A walking robot carries its soft lithium pack, 135 x 44 x 26 mm and 310 g, slung under the body, and this part holds it and shields it from stones. Measured from the middle of six M3 standoffs at x = -77, 0 and 77 and y = ±31, which hang 10 mm below the body, the pack is centred at x = -13 on 2 mm foam, with a 3 mm foam pad, 34 x 13 mm, at each end, and two 16 mm straps go round it at x = -45 and 20. Whatever rises beside the pack has to pass a window in the body from x = -91 to 70, 50 mm wide; the pack must not creep fore or aft as the robot steps, and ten are needed a year.

The pack needs a closed floor and two end stops, which one folded sheet gives: 5052, 1.5 mm, laser-cut, its tabs bent up, then anodised.

The floor is 164 x 72 mm, enough to surround the standoff holes, and has no opening under the pack. The stops' inner faces are 141 mm apart: 135 for the pack and 3 for each pad. They are 36 mm wide and rise 16 mm, so they back the pads fully and pass through the body's window.

The front tab folds up from the plate's end. The rear one is cut out of the floor behind the pack, where the opening lies clear of the pack, and leaves a 5.5 mm rim. Round reliefs of 1.5 mm end its bend. Strap slots, 19 x 3 mm, start at the pack's flanks, so the straps pull straight down.

CAD program (CadQuery, mm):

```python
"""Battery plate."""

import cadquery as cq

M3_HOLE = 3.4
SHEET, BEND_R = 1.5, 1.5
PLATE = SHEET  # one thickness for the whole frame
BATTERY, BATTERY_X = (135, 44, 26), -13
TRAY_HALF = (82, 36)
TRAY_POSTS = [(x, y) for x in (-77, 0, 77) for y in (-31, 31)]
STRAP_X = (-45, 20)
STRAP_W = 16
STOP_W, STOP_H, STOP_GAP, STOP_PAD = 36, 16, 1.5, (34, 13, 3)  # a padded tab at each end of the pack, and the cut round the rear one
STOP_X = [BATTERY_X + s * (BATTERY[0] / 2 + STOP_PAD[2]) for s in (-1, 1)]  # their inner faces


def tray_floor():
    """The battery plate without its two tabs. It is closed under the pack; the rear tab is cut from it behind the pack."""
    root, length = STOP_X[1] - BEND_R, STOP_H + 2 * BEND_R + STOP_GAP
    straps = (
        cq.Workplane("XY")
        .pushPoints([(x, s * (BATTERY[1] / 2 + 1.5)) for x in STRAP_X for s in (-1, 1)])
        .rect(STRAP_W + 3, 3)
        .extrude(PLATE)
        .edges("|Z")
        .fillet(1)
    )
    return (
        cq.Workplane("XY")
        .rect(2 * TRAY_HALF[0], 2 * TRAY_HALF[1])
        .extrude(PLATE)
        .edges("|Z")
        .fillet(5)
        .pushPoints(TRAY_POSTS)
        .circle(M3_HOLE / 2)
        .cutBlind(PLATE)
        .cut(straps)
        .moveTo(root, 0)
        .rect(length, STOP_W + 2 * STOP_GAP, centered=(False, True))
        .cutBlind(PLATE)
        .pushPoints([(root, s * (STOP_W + STOP_GAP) / 2) for s in (-1, 1)])
        .circle(STOP_GAP / 2)  # bend reliefs
        .cutBlind(PLATE)
    )


floor, inside = tray_floor(), STOP_X[1] - STOP_X[0]
pocket = (
    cq.Workplane("XY", origin=(BATTERY_X, 0, PLATE))
    .box(inside, 2 * STOP_W, 2 * STOP_H, centered=(True, True, False))
    .edges("|Y and <Z")
    .fillet(BEND_R)
)
tabs = (  # both tabs, as one U
    cq.Workplane("XY", origin=(BATTERY_X, 0, 0))
    .box(inside + 2 * PLATE, STOP_W, PLATE + STOP_H, centered=(True, True, False))
    .edges("|Y and <Z")
    .fillet(BEND_R + PLATE)
    .cut(pocket)
    .edges("|X and >Z")
    .fillet(2)
)
plate = tabs.union(floor)

result = plate
```
